An operator grips this last link of a robot arm to lead it by hand. Its datum is the end face of the steel sensor hub that carries it; distances run toward the tool.

The hub is 42 mm across with eight M4 on 34 mm, in two rows of four with 32° from screw to screw, and a 5 mm pin. Two grease ports on the same circle must be reached from the tool's side. The lines come through the middle, in a rubber bush that needs a 26 mm hole, and the earth wire needs an M4 thread. Behind the hub's face lie a 75 mm disc, from −7 mm, with screw heads up to −4 mm, and a 90 mm bearing. The wrist, 130 mm across, ends at −30 mm, with a sealed gap of 2 mm.

The tool flange seats at +55 mm: 100 mm body, 82 mm spigot 6 mm long, eight M4 on 91 mm, one 4 mm pin.

It holds three M16 × 1 push buttons under one thumb and two M12 × 1 sockets, one on each side. Buttons reach 16 mm inward; sockets with their plugs need 32 mm.

Payload is 10 kg, centred 167 mm out; the drive can twist with 107 N m. IP67, hosed daily.

I turn it from 6061-T6 and nickel plate it. It is round, and a hand should find no corner on it. Plain cuts would leave sharp edges where the hand goes: round the five spot faces, and at 104 mm on the tool's end. So a 45° countersink breaks each spot face's rim, by 1.8 mm where it is widest and, where it is narrowest, by 0.5 mm at the buttons and 1 mm at the sockets. The tool's end has a 0.5 mm chamfer. Both are cut before plating.

The tool flange's screws sit on a larger circle than its spigot's bore, so the end needs a lip. Behind a 12 mm lip the inside is undercut to 110 mm. That gives the M4 threads blind holes, which keeps water out, and leaves room for buttons, plugs and wires.

The buttons stand 28 mm from the datum and 38° apart, about 40 mm round the surface, so one thumb reaches all three. The sockets lie at the two sides. Each port has a flat spot face for its seal, which leaves 4 mm of wall, or four turns of thread.

Toward the wrist, a 114 mm pocket clears bearing and disc and takes out weight. A 9 mm thick floor separates the two rooms: 3 mm of it is the H7 pilot, and the hub screws clamp the other 6 mm. A step at the open end centres the seal's wear ring.

The model, in build123d:

```python
"""Teaching housing. z runs toward the tool, from the drive's seat in the wrist; the brief's datum, the hub's end face, is at z = 48."""

import math
from dataclasses import dataclass
from build123d import *

FLANGE_DROP = 170
LEAD_IN = 0.5
PITCH = {2: 0.4, 3: 0.5, 4: 0.7, 5: 0.8, 6: 1, 8: 1.25}
CLEARANCE = {3: 3.4, 4: 4.5, 5: 5.5, 6: 6.6, 8: 9, 12: 14}
JOINT_GAP = 2
WEAR_RING = 1
WEAR_WIDTH = 4
WEAR_PLAY = 0.2
MARK_D, MARK_DEPTH, MARK_LENGTH = 3, 0.5, 8  # a flute on each side of a seal: in line, the axis is at zero
COVER_SCREW, COVER_THREAD = 4, 8.2


@dataclass(frozen=True)
class Motor:
    """The motor end of a drive. z runs toward the output, from the seat in the casting."""
    tag: str
    od: float
    stack: float
    winding: float
    gap_d: float
    bore: float
    cup: float
    floor: float
    front_z: float
    front: tuple
    rear: tuple
    seal: tuple
    tube_seal: tuple
    tube_bore: float
    shaft_bore: float
    nose_d: float
    nose_pcd: float
    brake: tuple
    brake_pcd: float
    post_pcd: float
    ring_seat: float
    socket_r: float
    board_d: float
    mouth_d: float
    plug_r: float
    torque: float
    brake_torque: float

    spring_z = property(lambda m: m.front_z + m.front[2])
    seal_z = property(lambda m: m.spring_z + SPRING + 1)
    stack_z = property(lambda m: m.floor - 1.5 - m.winding)
    cup_z = property(lambda m: m.stack_z - m.stack - m.winding - 3.5)
    brake_z = property(lambda m: m.cup_z - SHIELD)
    rear_z = property(lambda m: m.brake_z + LOW_SPIGOT)
    reader_z = property(lambda m: m.brake_z - m.brake[2])
    fast_z = property(lambda m: m.reader_z - 0.5 - ENCODER_RING)
    slow_z = property(lambda m: m.fast_z - RING_GAP - ENCODER_RING)
    board_z = property(lambda m: m.reader_z - POST)
    tail_z = property(lambda m: m.board_z + 1)
    shield_pcd = property(lambda m: (m.od + m.cup) / 2)
    tube = property(lambda m: m.tube_seal[0])
    tail = property(lambda m: (m.tube, m.tube + 7, 4))
    flats = property(lambda m: m.ring_seat + 0.2)
    channel_r = property(lambda m: m.socket_r - 0.3)
    notch_r = property(lambda m: m.socket_r + SOCKET_OFFSET - SOCKET_BODY[1] / 2 - 0.5)
    board_hole = property(lambda m: m.mouth_d + 0.4)


@dataclass(frozen=True)
class Gear:
    """The output end of a drive: hat-type strain wave set, crossed roller bearing and torque sensor"""
    size: int
    motor: Motor
    pitch_d: float
    od: float
    pcd: float
    screw: int
    flange: float
    bearing: float
    spline_d: float
    spline_pcd: float
    spline: float
    disc: float
    slot: float
    spoke: float
    root: float
    hub_pcd: float
    hub_screw: int
    hub_count: int
    hub_pitch: float
    web: float
    lengths: tuple  # of the screws into casting, inner ring, hub and outer ring
    grease_at: float = 0  # degrees round the hub to the first grease port

    brim_bore = property(lambda g: g.spline_d + 2.5)
    ring_z = property(lambda g: g.flange + BRIM + g.bearing)
    spline_z = property(lambda g: g.ring_z + 1)
    sensor_z = property(lambda g: g.spline_z + g.spline)
    spoke_z = property(lambda g: g.sensor_z + SENSOR_RELIEF)
    disc_z = property(lambda g: g.sensor_z + g.disc)
    out_z = property(lambda g: g.disc_z + g.screw + 1 + PILOT)
    tube_z = property(lambda g: g.out_z - LEAD_GROOVE[1] - 1)
    relief_z = property(lambda g: (g.spoke_z + g.tube_z) / 2)
    nose_z = property(lambda g: g.sensor_z - 9)
    thread = property(lambda g: g.lengths[0] - g.ring_z + 2 * PITCH[g.screw])
    hub_thread = property(lambda g: g.lengths[2] - CLAMP_RING - g.web + 2 * PITCH[g.hub_screw])
    hub = property(lambda g: g.hub_pcd + 2 * g.hub_screw)
    way = property(lambda g: g.hub_pcd - 2 * g.hub_screw)
    slot_r = property(lambda g: (g.hub + 1 + g.slot) / 2)
    throat = property(lambda g: g.pcd - 3 * g.screw)
    ledge = property(lambda g: 3 * g.screw + 3)
    brim_ring = property(lambda g: gear_ring(g.spline_d + 4))
    spline_ring = property(lambda g: gear_ring(2 * g.slot_r + g.slot + 1))
    nose_ring = property(lambda g: bore_ring(g.motor.tube_seal[1], FINE_CORD))
    tube_ring = property(lambda g: ORing(g.motor.tube + THIN_CORD, THIN_CORD))


SHIELD = 8
LOW_SPIGOT = 1.5
SPRING = 1.5
POST = 15
PILOT = 3
BRIM = 5
CLAMP_RING = 3
SOCKET_OFFSET = 2.5
SOCKET_BODY = (10, 8, 1)
ENCODER_RING = 3.6
RING_GAP = 0.7
GREASE_WAY = 3.4
SENSOR_RELIEF = 0.8
LEAD_GROOVE = (3, 6)
DOWEL_AT = 90
DOWEL_HOLE = 5.05
LINK_DOWEL = (4, 8)  # diameter and length of the pin that clocks the tool flange on this housing
SMALL = Motor("60", od=60, stack=14, winding=4.5, gap_d=43, bore=33, cup=72, floor=-6, front_z=-6, front=(35, 47, 7), rear=(25, 37, 7),
              seal=(35, 42, 4), tube_seal=(20, 25, 3), tube_bore=18, shaft_bore=21, nose_d=47, nose_pcd=29.5, brake=(24, 60, 14),
              brake_pcd=51, post_pcd=54, ring_seat=23, socket_r=26, board_d=68, mouth_d=29, plug_r=29, torque=0.7, brake_torque=1)
GEAR_20 = Gear(20, SMALL, pitch_d=51, od=90, pcd=84, screw=3, flange=3, bearing=16.5, spline_d=70, spline_pcd=62, spline=7.5, disc=8,
               slot=5.5, spoke=1.5, root=1.4, hub_pcd=34, hub_screw=4, hub_count=8, hub_pitch=32, web=6, lengths=(30, 20, 16, 12), grease_at=112)


def frame(x, z, tilt):
    """A place in a link's middle plane, its z tilted toward +x."""
    return Pos(x, 0, z) * Rot(0, tilt, 0)


@dataclass(frozen=True, eq=False)
class Joint:
    """Where two links meet: the drive's seat in the housing that holds it, and the same place in the link that it turns."""
    gear: Gear
    radius: float
    depth: float  # of the seat under the housing's end face
    in_housing: Location
    in_link: Location
    room: float = 0  # to which both links are bored out round the drive, where weight counts most
    mark: float = 0  # degrees round the seal to the zero marks

    mouth = property(lambda j: j.depth + JOINT_GAP)


@dataclass(frozen=True)
class ORing:
    """An O-ring as it lies in its groove"""
    mean: float
    cord: float

    name = property(lambda o: f"O-ring {int(o.mean - o.cord)}")
    width = property(lambda o: O_GROOVES[o.cord][0])
    depth = property(lambda o: O_GROOVES[o.cord][1])


FINE_CORD, THIN_CORD, THICK_CORD = 1, 1.5, 2.5
O_GROOVES = {FINE_CORD: (1.3, 0.75), THIN_CORD: (2, 1.15), THICK_CORD: (3.2, 1.9)}  # width, depth


def gear_ring(inside):
    """The ring in a face groove of a gear set."""
    return ORing(inside + O_GROOVES[FINE_CORD][0], FINE_CORD)


def bore_ring(bore, cord):
    """The ring on a spigot that seals in this bore."""
    return ORing(bore - 2 * O_GROOVES[cord][1] + cord, cord)


SEAT_6 = -55
AXIS_6 = Joint(GEAR_20, 65, 18, frame(0, SEAT_6, 180), frame(0, SEAT_6, 180), room=114, mark=180)
BUTTON_THREAD = 16
BUTTON_SEAT = 24
TEACH_RADIUS, TEACH_BORE, BUTTON_Z, BUTTON_ANGLES, SOCKET_ANGLES, SOCKET_SEAT = 61, 82, -131, (-128, -90, -52), (180, 0), 18
FLANGE_PROUD = 6
FLANGE_BODY = 100
FLANGE_PLATE = 6
FLANGE_PCD = 91
PIN_DEPTH = 6
TEACH_END = FLANGE_PROUD + FLANGE_PLATE - FLANGE_DROP
HARNESS_SCREW = 4
TEACH_EARTH = (-8, 32)


def polar(radius, angle):
    return radius * math.cos(math.radians(angle)), radius * math.sin(math.radians(angle))


def circle_of(pcd, count, start=None):
    """A bolt circle; without a start, it straddles the x axis."""
    return [polar(pcd / 2, (180 / count if start is None else start) + 360 * k / count) for k in range(count)]


def hub_spots(g):
    """Two rows, with the dowel and the lead's groove between them."""
    row = g.hub_count // 2
    return [polar(g.hub_pcd / 2, side + g.hub_pitch * (k - (row - 1) / 2)) for side in (0, 180) for k in range(row)]


def dowel_spot(g):
    return polar(g.hub_pcd / 2, DOWEL_AT)


def grease_spots(g):
    """Grease goes in at one port and comes out at the other; key and nozzle reach them through the link's web."""
    return circle_of(g.hub_pcd, 2, g.grease_at)


FLANGE_SPOTS = circle_of(FLANGE_PCD, 8)
FLANGE_DOWEL = (FLANGE_PCD / 2, 0)


def half_section(profile):
    """A closed (r, z) outline. A third number rounds that corner, or chamfers it if negative."""
    with BuildSketch() as sketch:
        with BuildLine():
            Polyline([corner[:2] for corner in profile], close=True)
        make_face()
        for r, z, size in (corner for corner in profile if len(corner) == 3):
            (fillet if size > 0 else chamfer)(sketch.vertices().sort_by_distance((r, z, 0))[0], abs(size))
    return sketch.face()


def turned(profile, at=Location()):
    with BuildPart() as part:
        revolve(Plane.XZ * half_section(profile), Axis.Z)
    return at * part.solid()


def ring(bore, outside, z0, z1, at=Location()):
    return turned([(bore / 2, z0), (outside / 2, z0), (outside / 2, z1), (bore / 2, z1)], at)


def cut(shape):
    add(shape, mode=Mode.SUBTRACT)


def down(z):
    """The frame of a face at z that looks toward -z."""
    return Pos(0, 0, z) * Rot(180, 0, 0)


def drill(at, spots, d, depth):
    with Locations([at * Pos(x, y) for x, y in spots]):
        Cylinder(d / 2, depth, align=(Align.CENTER, Align.CENTER, Align.MAX), mode=Mode.SUBTRACT)


def tap(at, spots, d, depth):
    """Blind threads, drilled two pitches deeper."""
    core, floor = (d - PITCH[d]) / 2, depth + 2 * PITCH[d]
    hole = turned([(0, 0), (d / 2, 0), (d / 2, -depth), (core, -depth), (core, -floor), (0, -floor)])
    cut([at * Pos(x, y) * hole for x, y in spots])


def ream(at, spots, d, depth):
    """Blind holes for pins, drilled a little deeper."""
    drill(at, spots, d, depth)
    drill(at, spots, d - 0.2, depth + 1)


def mark_spot(j):
    return polar(j.radius + MARK_D / 2 - MARK_DEPTH, j.mark)


def link_mark(j, at=Location()):
    drill(at * Pos(mark_spot(j)) * down(j.mouth), [(0, 0)], MARK_D, WEAR_RING + MARK_LENGTH)


def wear_seat(j):
    """Diameter of the step that centres a wear ring."""
    return 2 * (j.radius - WEAR_WIDTH) - WEAR_PLAY


def pocket_profile(j, steps):
    corners, z = [], j.mouth
    for d, floor in steps:
        corners += [(d / 2, z, -LEAD_IN) if d == j.gear.hub else (d / 2, z), (d / 2, floor)]
        z = floor
    return corners + [(j.gear.way / 2, z), (j.gear.way / 2, z + j.gear.web)]


def teaching_profile():
    j, g, end = AXIS_6, AXIS_6.gear, SEAT_6 - TEACH_END
    return [(j.radius, j.mouth + WEAR_RING), (wear_seat(j) / 2, j.mouth + WEAR_RING), (wear_seat(j) / 2, j.mouth),
            *pocket_profile(j, [(j.room, g.out_z - PILOT), (g.hub, g.out_z)]), (TEACH_BORE / 2, g.out_z + g.web), (TEACH_BORE / 2, end, -LEAD_IN),
            (FLANGE_BODY / 2 + 2, end, -LEAD_IN), (TEACH_RADIUS, end - 8, 8), (TEACH_RADIUS, j.mouth + 27, 30), (j.radius, j.mouth + 10, 20)]


def teaching_port(angle):
    """The spot face of a button or socket, in the teaching housing's coordinates."""
    return AXIS_6.in_link.inverse() * Rot(0, 0, angle) * frame(TEACH_RADIUS - 2, BUTTON_Z, 90)


TEACH_FACE = Pos(0, 0, SEAT_6 - TEACH_END) * Rot(0, 0, 180)  # its x is the tool flange's
TEACHING_PORTS = [(a, BUTTON_SEAT, BUTTON_THREAD) for a in BUTTON_ANGLES] + [(a, SOCKET_SEAT, 12) for a in SOCKET_ANGLES]
PORT_DEPTH, TEACH_ROOM = 11, (110, -12, -48.5)  # the undercut behind the flange's screws: diameter, and its ends from the end face
SEAT_WALL = 0.2  # of a spot face; above it a 45 degree countersink breaks the rim for the hand, by 0.5 or more

with BuildPart() as case:
    add(turned(teaching_profile()))
    cut(ring(0, *TEACH_ROOM, Pos(0, 0, SEAT_6 - TEACH_END)))
    drill(down(GEAR_20.out_z), hub_spots(GEAR_20), CLEARANCE[GEAR_20.hub_screw], GEAR_20.web)
    drill(Pos(0, 0, GEAR_20.out_z + GEAR_20.web), [dowel_spot(GEAR_20)], DOWEL_HOLE, GEAR_20.web)
    drill(Pos(0, 0, GEAR_20.out_z + GEAR_20.web), grease_spots(GEAR_20), GREASE_WAY, GEAR_20.web)
    drill(Pos(0, 0, GEAR_20.out_z + GEAR_20.web), [TEACH_EARTH], HARNESS_SCREW, GEAR_20.web + PILOT)
    link_mark(AXIS_6)
    tap(TEACH_FACE, FLANGE_SPOTS, COVER_SCREW, COVER_THREAD)
    ream(TEACH_FACE, [FLANGE_DOWEL], LINK_DOWEL[0], PIN_DEPTH)
    for angle, seat, thread in TEACHING_PORTS:
        cut(turned([(0, 0), (seat / 2, 0), (seat / 2, SEAT_WALL), (seat / 2 + 4, SEAT_WALL + 4), (0, SEAT_WALL + 4)], teaching_port(angle)))
        drill(teaching_port(angle), [(0, 0)], thread, PORT_DEPTH)

result = case.part
```
